The pellet cutter's motor needs something to stand on that also lets us centre the knives on the die. One per machine, 200 a year.

Take the centre of the motor's foot as the datum, with x along its shaft.
- Motor: 8 kg, with its foot 142 mm along x and 164 across, 6 mm thick. It has four 6.6 mm holes at x ±60, y ±72, for M6 × 12 screws put in from above.
- Below stand four upright M10 studs at x ±88, y ±62, with a nut above and a nut below your piece. The nuts are 16 mm across flats and set the height.
- Sideways, the motor must be able to shift about 3 mm each way on the studs.

Torque is 1.3 N m at up to 3000 rpm. There is steam and splashed dough about.

A flat plate does the whole job, since the studs' nuts already give the height. It is 8 mm S235, 208 × 170 mm, laser-cut, tapped and painted.

The thickness comes from the threads and not from the 8 kg. The screws reach 6 mm past the motor's foot, and 8 mm of plate takes all of that in M6 threads, so no nuts are needed underneath.

The studs pass through slots 11 mm wide and 17 mm long, set across the shaft. They give 3 mm of shift each way, besides the stud's own play. Along the shaft the holes fit closely, as nothing needs setting there.

The plate runs 16 mm past the studs' centres, so the nuts don't hang over its ends. They clear the motor's foot by nearly 8 mm, enough for a thin spanner.

The part in FreeCAD (millimetres):

```python
"""Motor plate. The origin is in the middle of its underside; the motor's foot rests on it at z = 8."""

import FreeCAD as App
import Part
from FreeCAD import Vector

CLEAR = {4: 4.5, 5: 5.5, 6: 6.6, 8: 9, 10: 11, 12: 13.5, 14: 15.5, 16: 17.5}


def corners(a, b, x=0, y=0):
    return [(x + i * a, y + j * b) for i in (-1, 1) for j in (-1, 1)]


def slot(x, y, length, width, height):
    """Upright slot cutter, long in y, centred on x, y; length is over the round ends."""
    r = width / 2
    h = length / 2 - r
    edges = [
        Part.LineSegment(Vector(x + r, y - h, 0), Vector(x + r, y + h, 0)).toShape(),
        Part.Arc(Vector(x + r, y + h, 0), Vector(x, y + h + r, 0), Vector(x - r, y + h, 0)).toShape(),
        Part.LineSegment(Vector(x - r, y + h, 0), Vector(x - r, y - h, 0)).toShape(),
        Part.Arc(Vector(x - r, y - h, 0), Vector(x, y - h - r, 0), Vector(x + r, y - h, 0)).toShape(),
    ]
    return Part.Face(Part.Wire(edges)).extrude(Vector(0, 0, height))


DC_BOLTS = corners(60, 72)
CARRIAGE_L = 204
PLATE_T = 8
STUDS = corners(88, 62)
MOTOR_PLATE_W = 170

length = CARRIAGE_L + 4
plate = Part.makeBox(length, MOTOR_PLATE_W, PLATE_T, Vector(-length / 2, -MOTOR_PLATE_W / 2, 0))
upright = [e for e in plate.Edges if abs(e.Vertexes[0].Z - e.Vertexes[1].Z) > 1]
plate = plate.makeFillet(4, upright)

cutters = [slot(x, y, CLEAR[10] + 6, CLEAR[10], PLATE_T) for x, y in STUDS]
cutters += [Part.makeCylinder(6 / 2, PLATE_T, Vector(x, y, 0)) for x, y in DC_BOLTS]

result = plate.cut(cutters)
Part.show(result)
```
